A hollow steel arm needs its open side closed, so that fingers and dirt stay out. Nothing mounts on this cover, and it carries no more than a hand leaning on it.

Measure along the arm from its root. The opening is 170 mm wide between the side walls. It runs from a root plate at 12 mm to an end plate at 830 mm. Along each wall lies a 12 mm wide steel ledge, from 18 to 824 mm, set 4 mm below the rims.

At 744 mm, on the centreline, a hub 88 mm across comes out through the cover and turns. It carries the test head on a 165 × 200 mm plate, whose screw heads sweep 3 mm above the rims, at about 96 mm from the hub's axis.

It has to come off for service. 20 a year, used indoors.

This is a flat sheet, laser-cut and countersunk. At 4 mm thick, in 6061-T6, it lies flush with the arm's rims.

It measures 814 × 169 mm. That leaves half a millimetre along each wall and 2 mm at each end, so it drops in between welded parts without fitting. The hub's hole is 90 mm, with 1 mm all round: small enough to keep fingers out, and clear of the turning hub.

The cover doesn't come off by itself. The hub's plate is wider than the 90 mm hole, so the test head and then the plate have to come off first. Before that, lock the lift with its transport bolt, because the counterweight pulls the arms up once the head is gone.

Twelve M5 screws hold it, six along each ledge, 150 to 155 mm apart. The last ones lie about 93 mm from the hub's axis, right under the sweeping screw heads, where a raised head would have only 3 mm. So all are countersunk. The countersink goes 2.9 mm deep and leaves just over 1 mm of straight hole below it.

Both rows of holes lie 78 mm from the centreline, 1 mm inward of the ledges' middle. On the middle, the countersinks would break out through the sheet's long edges: they reach 5.6 mm from the screws' axes, and the edge would be 5.5 mm away. The 1 mm leaves 0.9 mm of metal at the edge. The arms' designer is asked to move the threads in the ledges of both arms 1 mm inward too, to 5 mm from the ledges' inner edges.

The part in FreeCAD (millimetres):

```python
"""Far cover. x runs along the arm from its root; z = 0 is the outer face, flush with the rims, and z points into the arm."""

import FreeCAD as App
import Part
from FreeCAD import Vector

SIDES = (-1, 1)  # either side of a centreline
CLEARANCE = {3: 3.4, 4: 4.5, 5: 5.5, 6: 6.6, 8: 9, 10: 11, 12: 13.5, 20: 22}
COUNTERSINK = 2.24  # ISO 10642 head, in diameters
ARM_L = 838
ARM_H = 180
ARM_T = 5
ROOT_T = 12
ARM_END_T, ARM_COVER_T, CLEAT, CLEAT_SCREWS = 8, 4, (12, 12), (40, 190, 340, 490, 640, 795)  # the cleats are the ledges along the walls
TUMBLE_X = 744
HUB_D = 88


def drilled(d, x, y):
    return Part.makeCylinder(d / 2, ARM_COVER_T + 2, Vector(x, y, -1))


def countersunk(size, x, y):
    """A screw's hole through the cover, with its 90 degree head at the outer face."""
    hole_r = CLEARANCE[size] / 2
    head_r = COUNTERSINK * size / 2
    depth = head_r - hole_r
    head = Part.makeCone(head_r, hole_r, depth, Vector(x, y, 0))
    hole = Part.makeCylinder(hole_r, ARM_COVER_T + 1 - depth, Vector(x, y, depth))
    return head.fuse(hole)


CLEAT_Y = ARM_H / 2 - ARM_T - CLEAT[0] / 2
ARM_COVER_SCREWS = [(x, s * (CLEAT_Y - 1)) for x in CLEAT_SCREWS for s in SIDES]  # 1 inward of the cleats' middle, to keep the countersinks off the sheet's edges

INSIDE_X = (ROOT_T + 6, ARM_L - ARM_END_T - 6)

length = INSIDE_X[1] - INSIDE_X[0] + 8
width = ARM_H - 2 * ARM_T - 1
cover = Part.makeBox(length, width, ARM_COVER_T, Vector(INSIDE_X[0] - 4, -width / 2, 0))
corners = [e for e in cover.Edges if e.BoundBox.ZLength > ARM_COVER_T / 2]
cover = cover.makeFillet(4, corners)

cover = cover.cut(drilled(HUB_D + 2, TUMBLE_X, 0))
for x, y in ARM_COVER_SCREWS:
    cover = cover.cut(countersunk(5, x, y))

result = cover
Part.show(result)
```
